- The frame of a lift-off lid over a live buffer tank: carries a viewing pane and two electrical leads, and keeps fingers out. Datum: centre of the tank's flat rim, z up.
- Tank: 164.3 wide (x), 264.5 long (y). Its sides are cut down to z = -12.5 in the middle 56 mm. The rim ends at y = ±95; the shelves beyond it, out to the tank's ends, have their tops at z = -4.
- Pins at x = 69.5, y = ±122 rise to z = 19.8. Lead grips with M12 x 1.5 threads, 7.5 long, fit over them and seat at z = 7.
- The pins are free after 12.25 mm of lift. A 12 mm finger must not get in before that.
- Oval thumb buttons, 26 x 18, at y = ±121 rise to z = 5.5.
- Pane: 156 x 212 x 3, its top at z = 0. The gel below is 150 x 150.
- Pushed or pulled with up to 30 N near the buttons; splashes, bleach.
- One per unit, 1,500 a year.

The lid takes knocks and 30 N at its ends, and it is seen all day, so it is gloss ABS, moulded with 3 mm walls. Only the top thins towards its ends, to 2.06 mm beyond y = ±107. Even if the end skirt alone carries it, 30 N pushing 13 mm from that skirt bends a strip 26 mm wide with 21 MPa, about half of the 40 MPa that ABS bears, so the ends hold.

Its skirt is 173 x 274 mm outside and reaches z = -20.5, which is 8 mm below the tank's cut-outs. A 12 mm finger then needs about 20 mm of straight lift, and the pins are free at 12.25. The skirt clears the tank by 1 to 2 mm, close enough to guide the lid sideways. Lengthwise it meets the shelves only 16.5 mm above its seat, when the pins are already in the grips, which they enter at 20.25. There the grips' 9 mm mouths do the guiding: they catch the pins' 2.9 mm tips up to 3 mm off.

The ceiling rests on the rim. The window is 150 mm wide and at least 159 long, so the whole gel lies inside it. Four ribs locate the pane with 0.2 mm of play; those at the sides hang in the tank's cut-outs, where no wall is in their way.

Two collars, 19 mm across, hold the lead grips; unscrewing cores form their threads. The thumb buttons pass through ovals with about 0.7 mm to spare. Beyond y = ±95 the top falls by 4.5°, so the buttons stand about 4.5 mm proud.

CAD program (build123d, mm):

```python
"""Lid frame. z counts from the tank's underside, 66.5 below the rim that is the brief's datum."""

from functools import cache
from math import radians, tan
from build123d import *

DRAFT = 1


def lean(height, angle=DRAFT):
    return height * tan(radians(angle))


def both(value, about=0):
    return about - value, about + value


RIM_Z = 66.5
SHELF_Z = 60
CUTOUT_L = 56
BUTTON_Y, BUTTON_L, BUTTON_W, BUTTON_Z = 121, 26, 18, 72
PIN_X, PIN_Y = 69.5, 122
LID_L, LID_W, LID_WALL, LID_Z, LID_R, CROWN_Y, CROWN_FALL = 274, 173, 3, 46, 8, 95, 4.5
LID_TOP = RIM_Z + LID_WALL
WINDOW_W, WINDOW_L, WINDOW_WAIST = 150, 212, 159
PANE_L, PANE_W, PANE_T = 212, 156, 3
BOSS_D = 19
BOSS_Z = 73.5
THREAD_D = 12


@cache
def block(length, width, wide_z, narrow_z, radius=0, draft=DRAFT):
    """A drafted block, length along x, that has its full size at wide_z."""
    with BuildPart() as part:
        with BuildSketch(Plane.XY.offset(wide_z)):
            RectangleRounded(length, width, radius) if radius else Rectangle(length, width)
        extrude(amount=narrow_z - wide_z, taper=draft)
    return part.part


@cache
def post(diameter, wide_z, narrow_z, draft=DRAFT):
    """A drafted boss or core pin."""
    with BuildPart() as part:
        with BuildSketch(Plane.XY.offset(wide_z)):
            Circle(diameter / 2)
        extrude(amount=narrow_z - wide_z, taper=draft)
    return part.part


def oval(grow=0):
    with BuildSketch() as sketch:
        Ellipse(BUTTON_L / 2 + grow, BUTTON_W / 2 + grow)
    return sketch.sketch


def lid_body(inset=0):
    """Flat over the pane, falling away at both ends."""
    top, start = LID_TOP - inset, CROWN_Y + 4 * inset
    with BuildPart() as body:
        with BuildSketch(Plane.YZ) as side:
            Polygon((-LID_L, 0), (LID_L, 0), (LID_L, top - lean(LID_L - start, CROWN_FALL)), (start, top), (-start, top), (-LID_L, top - lean(LID_L - start, CROWN_FALL)), align=None)
            if not inset:
                fillet(side.vertices().group_by(Axis.Y)[-1], 200)
        extrude(amount=LID_W, both=True)
        add(block(LID_W - 2 * inset, LID_L - 2 * inset, LID_Z, LID_TOP + 1, LID_R - inset), mode=Mode.INTERSECT)
        if not inset:
            fillet([e for e in body.edges() if e.position_at(0).Z > RIM_Z - 5 < e.position_at(1).Z and (abs(e.center().X) > LID_W / 2 - LID_R or abs(e.center().Y) > LID_L / 2 - LID_R)], 4)
    return body.part


with BuildPart() as lid:
    add(lid_body())
    with BuildSketch(Plane.XY.offset(RIM_Z - 5)) as window:
        with BuildLine():
            ThreePointArc((-WINDOW_W / 2, WINDOW_L / 2), (0, WINDOW_WAIST / 2), (WINDOW_W / 2, WINDOW_L / 2))
            Line((WINDOW_W / 2, WINDOW_L / 2), (WINDOW_W / 2, -WINDOW_L / 2))
            ThreePointArc((WINDOW_W / 2, -WINDOW_L / 2), (0, -WINDOW_WAIST / 2), (-WINDOW_W / 2, -WINDOW_L / 2))
            Line((-WINDOW_W / 2, -WINDOW_L / 2), (-WINDOW_W / 2, WINDOW_L / 2))
        make_face()
        fillet(window.vertices(), 4)
    extrude(amount=10, mode=Mode.SUBTRACT)
    fillet([e for e in lid.edges(Select.NEW) if e.center().Z > RIM_Z], 2)
    add(lid_body(LID_WALL), mode=Mode.SUBTRACT)
    with BuildSketch(Plane.XY.offset(SHELF_Z)):
        with Locations(*[(0, y) for y in both(BUTTON_Y)]):
            add(oval(0.8))
    extrude(amount=BUTTON_Z - SHELF_Z, mode=Mode.SUBTRACT)
    with Locations(*[(PIN_X, y) for y in both(PIN_Y)]):  # threaded collars for the leads
        add(post(BOSS_D, RIM_Z - 0.25, BOSS_Z))
        add(post(THREAD_D, SHELF_Z, BOSS_Z, draft=0), mode=Mode.SUBTRACT)
    for half, turn in ((PANE_W / 2, 0), (PANE_L / 2, 90)):  # ribs locate the pane; those at the sides hang in the tank's cut-outs
        with PolarLocations(half + 1.1, 2, turn):
            add(block(1.8, CUTOUT_L / 2, RIM_Z + 0.5, RIM_Z - PANE_T + 0.5))

result = lid.part
```
